- Second of two pins that locate a robot's cast base on its steel pedestal. A round 16 mm pin, 630 mm away, fixes the position; this one must only stop the base from turning about it.
- Pedestal plate: 23 mm thick, with a reamed 16 mm hole right through. The pin stays in it for good.
- Base foot: 25 mm thick, with a reamed 16 mm hole, lowered over the pin.
- The spacing of the two holes may differ by up to 0.1 mm between the parts.
- Screws carry the working torque. The pin takes knocks when a 1,170 kg arm is set down.
- 2,000 a year.

A second full round pin would jam as soon as the hole spacings differ. So the upper half is relieved along the line between the pins and touches the hole only on two lands, square to that line.

Each land is 3.1 mm wide, and flanks at 30 degrees leave a waist of 12.1 mm, so the head stays stout. At 15.96 mm across the lands, it can shift about 0.1 mm either way along the line, but has only 0.04 mm of play across it. Over 630 mm that is a negligible angle.

The lower 20 mm is round, 16.02 mm, and pressed into the plate. The upper 20 mm stays inside the 25 mm foot, and its end has a 0.5 mm chamfer as a lead-in. The pin is turned from 100Cr6, its flanks are milled, and it is hardened and ground so that a heavy base doesn't score it.

The part in build123d (millimetres):

```python
"""Diamond pin 16x40. Its round half is pressed in; its head bears on two lands, along y."""

import math
from collections import namedtuple
from itertools import count
from build123d import *

EDGE = 0.5  # lead-in on turned edges
PRESS = 0.02
DOWELS = {8: 16, 10: 20, 16: 40}  # ISO 2338: length
DIAMOND_PLAY, DIAMOND_LAND, DIAMOND_FLANK = 0.04, 0.18, 30  # off a diamond pin's head, its lands as a share of d, and its flanks' angle: it floats 0.1 each way
Round = namedtuple("Round", "outside inside grooves recesses", defaults=((), (), ()))  # steps (diameter or (from, to), z0, z1); recesses are grooves in the bore


def sin(angle):
    return math.sin(math.radians(angle))


def cos(angle):
    return math.cos(math.radians(angle))


def spaced(count, first=0):
    return tuple(first + 360 * k / count for k in range(count))


def lift(z):
    return Pos(0, 0, z)


def spin(angle):
    return Rot(0, 0, angle)


def outline(shape):
    """The half section (r, z) of a round piece, its outer corners broken: the outside upward, and the inside upward."""
    def side(steps):
        return [((d[k] if isinstance(d, tuple) else d) / 2, z) for d, *ends in steps for k, z in enumerate(ends)]

    def broken(points, way):
        points = [p for p, q in zip(points, [*points[1:], None]) if p != q]
        out = []
        for a, b, c in zip(points, points[1:], points[2:]):
            u, v = math.dist(a, b), math.dist(b, c)
            turn = way * ((b[0] - a[0]) * (c[1] - b[1]) - (b[1] - a[1]) * (c[0] - b[0])) / (u * v)
            if b[0] and turn > 0.99 and min(u, v) > 2.2 * EDGE and (a[0] == b[0] or b[0] == c[0]):
                out += [(b[0] + (p[0] - b[0]) * EDGE / w, b[1] + (p[1] - b[1]) * EDGE / w) for p, w in ((a, u), (c, v))]
            else:
                out.append(b)
        return out

    outer, inner = side(shape.outside), side(shape.inside)
    low, high = outer[0][1], outer[-1][1]
    inner = inner or [(0, low), (0, high)]
    inner = [(0, low), (0, inner[0][1])] * (inner[0][1] > low) + inner + [(0, inner[-1][1]), (0, high)] * (inner[-1][1] < high)
    return broken([inner[0], *outer, inner[-1]], 1), broken([outer[0], *inner, outer[-1]], -1)


def polygon(points, radius=0):
    with BuildSketch() as sketch:
        anticlockwise = sum(a[0] * b[1] - b[0] * a[1] for a, b in zip(points, [*points[1:], points[0]])) > 0
        Polygon(*points[:: 1 if anticlockwise else -1], align=None)
        if radius:
            fillet(sketch.vertices(), radius)
    return sketch.sketch.face()


def revolved(points, place=Pos(), edge=0, mode=Mode.ADD):
    half = polygon(points)
    add(place * Solid.revolve(Plane.XZ * (half.chamfer_2d(edge, edge, half.vertices()) if edge else half), 360, Axis.Z), mode=mode)


def rod(d, z0, z1, place=Pos(), mode=Mode.ADD):
    add(place * lift(z0) * Solid.make_cylinder(d / 2, z1 - z0), mode=mode)


def bore(d, z0, z1, place=Pos()):
    rod(d, z0, z1, place, Mode.SUBTRACT)


def prism(face, z0, z1, place=Pos(), mode=Mode.ADD):
    add(place * lift(z0) * Solid.extrude(face, (0, 0, z1 - z0)), mode=mode)


def turned(shape):
    outer, inner = outline(shape)
    revolved(outer + inner[::-1])
    for groove in shape.grooves:
        grooved(*groove)
    for recess in shape.recesses:
        bore(*recess)


def grooved(d, z0, z1):
    revolved([(d / 2, z0), (d / 2 + 3, z0), (d / 2 + 3, z1), (d / 2, z1)], mode=Mode.SUBTRACT)


def diamond_blank(d):
    return Round([(d + PRESS, 0, DOWELS[d] / 2), (d - DIAMOND_PLAY, DOWELS[d] / 2, DOWELS[d])])


def diamond_waist(d):
    return d / 2 * (DIAMOND_LAND + sin(DIAMOND_FLANK) / cos(DIAMOND_FLANK))


d = 16

r, land, long = d / 2, DIAMOND_LAND * d / 2, DOWELS[d]
with BuildPart() as diamond:
    turned(diamond_blank(d))
    for a in spaced(2):  # the cutter's R 0.5 at the root is not drawn
        prism(polygon([(land, r), (diamond_waist(d), 0), (land, -r), (d, -r), (d, r)]), long / 2, long, spin(a), Mode.SUBTRACT)

result = diamond.part
```
